On a small air piston, a ring magnet tells outside switches where the piston is. The piece wanted here keeps the magnet in place and steadies the piston's front end. Datum: its magnet-side face, z forward.

- It sits on a 4.16 mm seat, against a shoulder 4.9 mm across at z 0. The magnet, 7 mm across, lies right behind and ends 0.2 mm short of z 0, so that it takes no load.
- A rubber stop ring, 7.7 mm across, rests against its front face. This face must lie at z 2.2, because it sets the stroke.
- At the end of each outward stroke 35 N and the stop's blow pass through it to the shoulder.
- It runs in a bore honed to 8.04 mm and then anodised, past air holes 1.6 mm across that it must not close.
- It must not weaken the magnet's signal.

Two for each unit, 6,000 a year.

Brass is not magnetic, so it leaves the magnet's field to the switches, and it runs well against an anodised bore. C360 turns quickly, and the collar is bored and reamed in one chucking and then faced to 2.2 mm, the length that sets the stroke.

Up to z 1.15 the outside is 7 mm, like the magnet, and from there a 45° cone widens it. Only the front 0.6 mm is a guiding land, 7.9 mm across, with 0.14 mm of play in the bore before it is coated. The land is much narrower than the 1.6 mm air holes and cannot shut one. At the front it also backs the rubber ring right out to its outer edge.

The 4.2 mm bore leaves 0.04 mm on the seat for adhesive. The adhesive does not carry the blow: the rear face meets the shoulder on a ring from 4.6 to 4.9 mm, where 35 N give 35/2.2 = 16 MPa.

CAD program (build123d, mm):

```python
"""Magnet collar."""

from build123d import *

EDGE = 0.2
COLLAR_D = 7
COLLAR_BORE = 4.2
COLLAR_L = 2.2
COLLAR_LAND_D, COLLAR_LAND = 7.9, 0.6  # guides the piston, and is too narrow to shut an air hole


def half_section(points):
    """A face of (diameter, z) points, to revolve about Z."""
    with BuildSketch(Plane.XZ) as section:
        with BuildLine():
            Polyline([(d / 2, z) for d, z in points], close=True)
        make_face()
    return section.sketch


def collar_outline():
    """(diameter, z) from the magnet's side to the bumper's."""
    land = COLLAR_L - COLLAR_LAND
    return [(COLLAR_D - 2 * EDGE, 0), (COLLAR_D, EDGE), (COLLAR_D, land - (COLLAR_LAND_D - COLLAR_D) / 2),
            (COLLAR_LAND_D, land), (COLLAR_LAND_D, COLLAR_L)]


with BuildPart() as collar:
    revolve(half_section([*collar_outline(), (COLLAR_BORE, COLLAR_L), (COLLAR_BORE, EDGE), (COLLAR_BORE + 2 * EDGE, 0)]), Axis.Z)

result = collar.part
```
